- One of two side plates in the middle of a lifting arm, from which a vacuum glass lifter hangs.
- Datum: y along the arm from the lifter's spindle, z up from the glass, x from the arm's middle plane.
- At the root it joins a 10 mm plate whose inner face is at x = 35. That plate ends at y = 288, where it spans z = 176 to 201.
- At the head it joins a 10 mm plate at x = 30.5 to 40.5, which starts at y = 432 and spans z = 198 to 253.
- A cross web 6 mm thick joins the two cheeks at z = 198 to 204.
- A round knob, 40 mm in diameter, stands between them at y = 250.
- Worst load: 5.7 kN of pull along the arm, on a line that passes z = 10 at y = 303.
- Keep above z = 190, where the carrier passes.
- 240 needed a year.

The pull runs well below the arm, so this plate works mainly in bending. Laser-cut 10 mm S355 allows any outline, and the height can follow the joints.

The plate lies at x = 25 to 35. Its outer face therefore lies flat on the root plate, and the two overlap for 92 mm, from y = 196 to 288. That gives long weld edges. The 50 mm between the cheeks leaves the knob 5 mm each side.

Its lower edge is straight at z = 198, flush with the web. The upper edge starts 26 mm above it, and is 56 mm above it at y = 432 to meet the head plate. The lowest section past the overlap is about 40 mm high, near y = 303. There the pull acts 203 mm from the section's centre, so the moment is 1160 N m. Two cheeks with the web see about 170 MPa. Large radii along the top avoid sharp notches.

The model, in CadQuery:

```python
"""Beam cheek.

Drawn flat: x here is the arm's y, y is its z, and the thickness grows along the arm's x.
The origin is the lower corner at the head, at y = 432 and z = 198 on the arm.
"""

import cadquery as cq

PLATE = 10
BEAM_Z = 198
HEAD_Y = 432
BEAM_CHEEK = [(196, BEAM_Z, 8), (HEAD_Y, BEAM_Z), (HEAD_Y, 254, 2), (305, 238, 40), (278, 243, 40), (243, 230, 40), (196, 224, 10)]

points = [(c[0] - HEAD_Y, c[1] - BEAM_Z) for c in BEAM_CHEEK]

cheek = cq.Workplane("XY").polyline(points).close().extrude(PLATE)
for point, corner in zip(points, BEAM_CHEEK):
    if len(corner) > 2:
        cheek = cheek.edges(cq.selectors.NearestToPointSelector((*point, PLATE / 2))).fillet(corner[2])

result = cheek
```
